- Tilts two robot eyes together and carries the servo that turns each one sideways.
- Datum: midway between the eyes on the tilt axis; y backward, z up; mm.
- Eye pivots: upright shoulder screws at x = ±31, y = 0, seated at z = -4.35, thread 2 x 4. Each eyeball is hollow, 11.3 inside radius, open behind, and turns ±35°.
- Servos: shafts at x = ±31, y = 21; underside of the ears at z = -10.55. Case 20.2 x 8.5, its middle 5.6 inward of the shaft; ear holes 6.7 outward and 17.9 inward of it, for 2 mm screws. Leads leave below.
- Rocker that tilts it: flat pad at z = -10.55, 2.2 mm screws from above at x = ±7.2, y = 21; a lip hangs down in front with its rear face at y = 14.35 and a notch 4.1 wide at the middle.
- A stalled servo pushes its eye with 51 N at z = 0; rated, 17 N.
- One per head, 100 heads a year.

Both servos and both pivots sit on one part, so the eyes stay parallel as they tilt. It is printed flat in PA12 powder.

The body is a bar 80.6 x 15.7 mm, set back to 13.3 mm in the middle for the rocker's lip, with a window for each servo. It is 5 mm thick because the ear screws need that much nylon to hold in. The windows go right through, which lets the leads out below.

From the bar an arm 4.4 mm thick reaches forward into each eyeball through its open back and ends in a 5.4 mm boss under the pivot. The arm is most loaded at its foot, where the push acts about 10.3 mm above the middle of a section 4.4 mm square. That makes roughly 12 MPa at the rated load and 37 MPa in a stall, which PA12 stands only for short spells.

The bar needs more in front of the windows, where the arms join it. With a straight front edge only a strip 2.2 x 5 mm would be left there, and the push, 13 mm above its middle, twists it with about 670 N mm in a stall. Even shared equally by the strip's two sides, that is 54 MPa of shear, about twice the 28 MPa or so at which PA12 yields. So the bar's front comes 2.4 mm further forward, level with the front of the key, from x = ±12 out to both ends. That keeps clear of the rocker's lip, and sweeps no further than the key when the eyes tilt. The strip is 4.6 mm thick and sees about 25 MPa in a stall, even on its short outer side.

Between x = ±12 the front edge stops against the rocker's lip, and a 4 mm key enters its notch. That fixes the position before the two screws are tightened.

CAD program (OpenSCAD, mm):

```openscad
// Eye cradle.

$fn = 96;
eps = 0.01;

EYE_X = 31;
FS_L = 20.2;
FS_W = 8.5;
FS_AX = 4.5;
FS_PITCH = 24.6;
FS_MID = FS_AX - FS_L / 2;
FS_HOLES = [FS_MID + FS_PITCH / 2, FS_MID - FS_PITCH / 2];
EAR_GRIP = 5;
PILOT_2 = 1.6;
PILOT_22 = 1.75;
ARM_TOP = 9.3;
BOSS_D = 5.4;
LINK_T = 2.1;
PLAY = 0.2;
LINK_MID = ARM_TOP + PLAY + LINK_T / 2;
EYE_TENON = [6, 3, 2.5];
YAW_SERVO_BACK = 21;
CRADLE_T = EAR_GRIP;
CRADLE_RAIL = FS_W / 2 + 2.4;
CRADLE_KEY = [4, 2.4, 3];  // the cradle stops against a lip on the rocker, with its key in the lip's notch
CRADLE_STEP_X = 12;  // from here outward the bar's front is level with the key's, clear of the rocker's lip
ROCKER_SCREW_X = 7.2;

EYE_POST_TOP = -LINK_T / 2 - PLAY - EYE_TENON[1] - 0.1;

top = -LINK_MID;
bottom = top - CRADLE_T;
front = YAW_SERVO_BACK - CRADLE_RAIL;
wide = CRADLE_KEY[0];
deep = CRADLE_KEY[1];
half_length = EYE_X + FS_HOLES[0] + 2.6;

module both_sides() {
    for (side = [0, 1]) mirror([side, 0, 0]) children();
}

// A rectangle with its two front corners chamfered.
module chamfered_front(x0, x1, y0, y1, c = 0.5) {
    polygon([[x0 + c, y0], [x1 - c, y0], [x1, y0 + c], [x1, y1], [x0, y1], [x0, y0 + c]]);
}

// An upright round bar, boss or hole from z0 to z1.
module rod(x, y, z0, z1, d) {
    translate([x, y, z0]) cylinder(d = d, h = z1 - z0);
}

module bar() {
    translate([0, 0, bottom]) {
        linear_extrude(CRADLE_T) {
            translate([0, YAW_SERVO_BACK])
                offset(r = 2) square([2 * half_length - 4, 2 * CRADLE_RAIL - 4], center = true);
            // thickens the strip in front of the servo's window, which the arm twists
            both_sides()
                chamfered_front(CRADLE_STEP_X, half_length, front - deep, YAW_SERVO_BACK);
        }
        linear_extrude(CRADLE_T - PLAY)
            chamfered_front(-wide / 2, wide / 2, front - deep, front + 1);
    }
}

module arm() {
    translate([EYE_X, 0, 0]) rotate([90, 0, 90])
        linear_extrude(4.4, center = true)
            polygon([[0, EYE_POST_TOP - 0.6], [0, -9], [7, -9], [15, bottom], [16, bottom],
                     [16, top], [9, EYE_POST_TOP - 0.6]]);
    rod(EYE_X, 0, -9, EYE_POST_TOP, BOSS_D);
}

// The window and the two pilot holes for a face servo.
module servo_pocket() {
    translate([EYE_X + FS_MID - FS_L / 2 - 0.2, YAW_SERVO_BACK - FS_W / 2 - 0.2, bottom - eps])
        cube([FS_L + 0.4, FS_W + 0.4, CRADLE_T + 2 * eps]);
    for (x = FS_HOLES)
        rod(EYE_X + x, YAW_SERVO_BACK, bottom - 1, top + eps, PILOT_2);
}

difference() {
    union() {
        bar();
        both_sides() arm();
    }
    both_sides() {
        rod(EYE_X, 0, -10, 0, PILOT_2);
        rod(ROCKER_SCREW_X, YAW_SERVO_BACK, -20, top + eps, PILOT_22);
        servo_pocket();
    }
}
```
